Background: in a toy quadcopter each propeller shaft carries a driven wheel just below its lower bearing. The propeller's lift pulls shaft and wheel up against that bearing.

Requirements, depths in mm from the bearing's lower face:
- Bearing: bronze bush, 3 across, flush in a nylon tube of 4.4. Thrust of 0.44 N at 7,000 rpm must go into the bronze, not the nylon.
- Shaft: knurled to 1.6 between depths 0.4 and 3.9, then a 2.4 head.
- Pinion: nylon, 9 teeth, module 0.3, 20 degrees, profile shift +0.3, at depths 0.6 to 4.1, axis 8.1 away.
- A motor housing reaches down to depth 0 beside the tube.
- Peak torque at the wheel: 5.4 mN m. Ratio 5 to 1.
- Lowest possible mass, no lubrication, 400,000 a year.

Acetal slides well on bronze and on nylon without grease, and injection moulding forms teeth, hub and thrust face in one shot.

The wheel has 45 teeth with a shift of -0.3 to match the pinion. The peak tooth force is 5.4 / 6.75 = 0.8 N. With a 2 mm face and a form factor near 0.35 that is 0.8 / (2 × 0.3 × 0.35), about 4 MPa, so the wheel can be thin. Both sides are recessed to a 0.8 mm web, and six holes of 2.3 mm lighten it further.

The hub rises 1.1 mm above the teeth, which keeps them clear of the motor housing. Its last 0.5 mm narrows to 2.6 mm, so it rubs on the 3 mm bush and never on the nylon. The hub is 3.9 mm long and bored 1.54 mm for a press fit on the knurl, with a lead-in at the head's end. The bore is held to ±0.035 mm, so even the loosest wheel is pressed on.

The model, in CadQuery:

```python
"""Main gear. The origin is on the axis at the lower face of the teeth, with z up; the bearing's lower face is at z = 3.1, so depth = 3.1 - z.

TUBE_BOTTOM, GEAR_Z and GEAR_HUB_Z are heights in the aircraft: of the lower faces of bearing, teeth and hub.
"""

import math
import cadquery as cq

MODULE = 0.3
GEAR_TEETH = 45
SHIFT = 0.3
BACKLASH = 0.09
DEDENDUM = 1.35
TUBE_BOTTOM = -15.4
GEAR_Z = -18.5
GEAR_W = 2
GEAR_HUB_Z = -19.3
SEAT_D = 1.6


def slope(degrees):
    return math.tan(math.radians(degrees))


def polar(r, degrees):
    return r * math.cos(math.radians(degrees)), r * math.sin(math.radians(degrees))


def post(d, root, end, draft=0.6):
    """A round boss or core pin on the z axis, d across at its end and wider toward its root."""
    length = abs(end - root)
    return cq.Solid.makeCone(d / 2 + length * slope(draft), d / 2, length, cq.Vector(0, 0, root), cq.Vector(0, 0, end - root))


def gear_profile(teeth, shift, thinning):
    """Involute teeth of 20 degrees, the first on +x."""
    pitch, angle = MODULE * teeth / 2, math.radians(20)
    base, root, tip = pitch * math.cos(angle), pitch - MODULE * (DEDENDUM - shift), pitch + MODULE * (1 + shift)
    thick = MODULE * (math.pi / 2 + 2 * shift * math.tan(angle)) - thinning
    involute = lambda a: math.tan(a) - a
    half = lambda r: math.degrees(thick / (2 * pitch) + involute(angle) - involute(math.acos(min(base / r, 1))))
    middle = base + (tip - base) * 0.4
    step = 360 / teeth
    wheel = cq.Workplane("XY").moveTo(*polar(base, -half(base)))
    for k in range(teeth):
        at = k * step
        wheel = (
            wheel.threePointArc(polar(middle, at - half(middle)), polar(tip, at - half(tip)))
            .lineTo(*polar(tip, at + half(tip)))
            .threePointArc(polar(middle, at + half(middle)), polar(base, at + half(base)))
            .lineTo(*polar(root, at + half(root)))
            .lineTo(*polar(root, at + step - half(root)))
            .lineTo(*polar(base, at + step - half(base)))
        )
    return wheel.close()


def make_main_gear():
    gear = gear_profile(GEAR_TEETH, -SHIFT, 2 * BACKLASH / 3).extrude(GEAR_W)
    for face, floor in ((0, 0.6), (GEAR_W, GEAR_W - 0.6)):
        gear = gear.cut(post(10.3, face, floor, 5))
    return (
        gear.faces(">Z").workplane().polarArray(3.6, 0, 360, 6).hole(2 * 1.15)
        .union(post(4.2, GEAR_W / 2, GEAR_HUB_Z - GEAR_Z))
        .union(post(3.2, GEAR_W / 2, TUBE_BOTTOM - GEAR_Z - 0.5))
        .union(post(2.6, GEAR_W, TUBE_BOTTOM - GEAR_Z))  # bears on the bush only
        .faces(">Z").workplane().hole(SEAT_D - 0.06)
        .cut(post(SEAT_D - 0.06, GEAR_HUB_Z - GEAR_Z, GEAR_HUB_Z - GEAR_Z + 0.3, 30))
    )


result = make_main_gear()
```
